When the operator shuts a swinging gate, two slim rollers push the film in between driven rollers and then guide it. This is that slim roller; 400 are needed a year.

Heights are from the carriage's underside. The film runs from 42 to 542 mm. The roller turns in two 6901 bearings (12 × 24 × 6 mm, inner ring 15.8 mm outside) pressed into the gate's arms. The lower one lies at 23 to 29 mm, the upper one at 599 to 605 mm. The gate is welded beforehand, so the roller goes in from above, through a 21 mm hole in the upper arm. The upper bearing follows it.

Film loads it with up to 340 N, spread over its length, and it should sag no more than 1 mm. A driven roller's surface passes 18.7 mm from its axis. It may reach 1,400 rpm.

The hole in the upper arm caps the diameter at just under 21 mm, and the sag sets the least. A solid steel bar of 20 mm on a 576 mm span sags 5 × 340 × 576³ / (384 × 210,000 × 7,854) = 0.5 mm. At 16 mm it would be 1.25 mm, and a 20 mm bar of aluminium would sag about 1.5 mm. So it is 20 mm of C45, taken as bright bar whose surface can stay as it is.

Only the ends are turned. Each has a journal of 11.98 mm, so the inner rings slide on. Next to it comes a shoulder 15 mm in diameter and 3 mm long. It touches the inner ring alone and keeps the 20 mm body off the outer one.

The roller stands on the lower bearing. Its upper shoulder stops 0.3 mm short of the other, which keeps the balls free of end load. The full diameter runs from 32 to 595.7 mm, well past the film.

The part in CadQuery (millimetres):

```python
"""Gate roller."""

import cadquery as cq

BEARINGS = {6001: (12, 28, 8, 17.1), 6003: (17, 35, 10, 22.8), 6204: (20, 47, 14, 28.6), 6205: (25, 52, 15, 33.6), 6901: (12, 24, 6, 15.8)}  # bore, outside, width, inner ring
SHAFT_PLAY = 0.02
END_FLOAT = 0.3
GATE_ROLLER_D = 20
GATE_T = 10
GATE_ARM_ZS = (19, 595)


def cylinder(d, a, b):
    """A round piece of diameter d, from a to b along z."""
    return cq.Workplane("XY", origin=(0, 0, a)).circle(d / 2).extrude(b - a)


seat, (low, high) = BEARINGS[6901][2], (z + GATE_T for z in GATE_ARM_ZS)
d, neck = 12 - SHAFT_PLAY, high - seat - END_FLOAT

roller = (
    cylinder(d, low - seat, high)
    .faces("<Z or >Z").edges().chamfer(0.5)
    .union(cylinder(15, low, neck))
    .union(cylinder(GATE_ROLLER_D, low + 3, neck - 3))
)

result = roller
```
